Please draw the back of the robot's base, where mains and data come in and warm air goes out. x runs from the machine's middle, z from the bench.

The base is 608 wide and its underside is at z 20. Its side walls have M4 threads at x ±294, z 33 and 97. Folded deck edges hang over the outside from z 130 and are fixed by M3 screws at x ±40, ±189.5 and ±269.5, z 118; nobody can reach a nut inside.

Bought parts: a snap-in mains inlet for 2 mm sheet, cut-out 27.5 × 32, at x 210, z 78; a nine-way D-sub socket, 18.5 × 10 with screws 25 apart, at x −205, z 72; a 60 mm fan with M4 holes 50 apart at x 0, z 72. Fingers must not reach the fan. The panel must be earthed near x 250, z 50. It will be seen; 300 a year.

The mains inlet snaps into 2 mm sheet, and that sets the thickness. Steel DC01 is cheap at that gauge, takes clinch parts well and is easily earthed. The panel is flat and laser-cut, 608 wide, and stops at z 127, just under the deck.

The fan grille is cut from the sheet itself: seven slots 5 wide, too narrow for a finger, with lengths that follow a circle. They open 1,430 mm², but the fan's 31 mm hub covers about 460 of that. The other 970 is a little over half of the fan's free ring, and no separate guard has to be bought.

The deck screws need threads where no hand can hold a nut, so six 4.2 holes take clinched M3 nuts. Sides and fan get plain 4.5 holes.

Powder coat gives the visible finish but insulates, so a 4 mm hole takes a pressed stud for the earth wire, and contact places are masked. Clinch holes are drilled to size after the laser.

CAD program (build123d, mm):

```python
"""Rear panel."""

import math
from functools import cache
from build123d import *

CLEAR = {3: 3.4, 4: 4.5, 5: 5.5, 6: 6.6, 8: 9}
CLINCH = {3: (4.2, 6.3, 1.5), 4: (5.4, 7.9, 2)}
STUD_D = 4  # self-clinching earth studs
BACK = (0, 1, 0)
BOTH = (-1, 1)
BASE_W = 608
BASE_Z = 20
HALF = BASE_W / 2
SIDE_T = 20
SIDE_BANDS = (33, 97)  # heights of the solid bands that take the screws
GROOVE_X = 287.5
REAR_T, REAR_TOP = 2, 127  # rear panel
REAR_SCREWS = [(s * (HALF - SIDE_T / 2), z) for s in BOTH for z in SIDE_BANDS]
DECK_SCREW_Z = 118
DECK_SCREW_X = 40
DSUB_PITCH = 25
DSUB_CUT = (18.5, 10)
FILTER_AT = (210, 445)
REAR_EARTH = (250, 50)
INLET_AT, INLET_CUT = (FILTER_AT[0], 78), (27.5, 32)  # IEC 60320 C14 with fuse
FAN_AT = (0, 72)
FAN_PITCH = 50
SERIAL_AT = (-205, 72)
Y_SPACING = 240
DECK_SLOT_Y = 51
DECK_EDGE = Y_SPACING / 2 - DECK_SLOT_Y - 0.5
DECK_STRIPS = {"centre": 2 * DECK_EDGE, "side": GROOVE_X - (Y_SPACING - DECK_EDGE)}
DECK_SIDE_X = GROOVE_X - DECK_STRIPS["side"] / 2
UNDER = (Align.CENTER, Align.CENTER, Align.MAX)


def facing(way, points):
    """Places whose z points along way."""
    return [Plane(point, z_dir=way).location for point in points]


def drilled(d, depth):
    Cylinder(d / 2, depth, align=UNDER, mode=Mode.SUBTRACT)


def outline(points):
    """A face through corners (x, y) or (x, y, radius)."""
    if sum(a[0] * b[1] - b[0] * a[1] for a, b in zip(points, [*points[1:], points[0]])) < 0:
        points = points[::-1]
    with BuildSketch() as sketch:
        Polygon(*[p[:2] for p in points], align=None)
        for x, y, radius in (p for p in points if len(p) > 2):
            fillet(sketch.vertices().sort_by_distance((x, y, 0))[0], radius)
    return sketch.sketch


def oblong(xs, ys, radius):
    return outline([(xs[0], ys[0], radius), (xs[1], ys[0], radius), (xs[1], ys[1], radius), (xs[0], ys[1], radius)])


def prism(sketch, plane, start, end, mode=Mode.ADD):
    """Extrudes a sketch on a plane, between two distances along the plane's normal."""
    extrude(plane.offset(start) * sketch, amount=end - start, dir=plane.z_dir, mode=mode)


def slots(points, length, width, turn=0):
    with BuildSketch() as sketch:
        with Locations(*points):
            SlotCenterToCenter(length, width, rotation=turn)
    return sketch.sketch


def shifted(points, by):
    return [(x + by[0], y + by[1]) for x, y in points]


def dsub_cutout(at):
    with BuildSketch() as sketch:
        with Locations(at):
            RectangleRounded(*DSUB_CUT, 2.5)
            with GridLocations(DSUB_PITCH, 1, 2, 1):
                Circle(3.2 / 2)
    return sketch.sketch


def cutout(at, size, radius):
    return oblong(*((c - s / 2, c + s / 2) for c, s in zip(at, size)), radius)


DECK_SCREWS = [(x + s * DECK_SCREW_X, DECK_SCREW_Z) for x in (-DECK_SIDE_X, 0, DECK_SIDE_X) for s in BOTH]
FAN_SCREWS = shifted([(i * FAN_PITCH / 2, j * FAN_PITCH / 2) for i in BOTH for j in BOTH], FAN_AT)


@cache
def make_rear_panel():
    with BuildPart() as part:
        prism(oblong((-HALF, HALF), (BASE_Z, REAR_TOP), 2), Plane.XZ, -REAR_T, 0)
        for opening in (cutout(INLET_AT, INLET_CUT, 1), dsub_cutout(SERIAL_AT)):
            prism(opening, Plane.XZ, -REAR_T, 0, Mode.SUBTRACT)
        for rise in range(-24, 25, 8):  # fan grille
            prism(slots([(FAN_AT[0], FAN_AT[1] + rise)], 2 * math.sqrt(26 ** 2 - rise ** 2) - 2, 5), Plane.XZ, -REAR_T, 0, Mode.SUBTRACT)
        for points, d in (([*REAR_SCREWS, *FAN_SCREWS], CLEAR[4]), (DECK_SCREWS, CLINCH[3][0]), ([REAR_EARTH], STUD_D)):
            with Locations(*facing(BACK, [(x, REAR_T, z) for x, z in points])):
                drilled(d, REAR_T)
    return part.part


result = make_rear_panel()
```
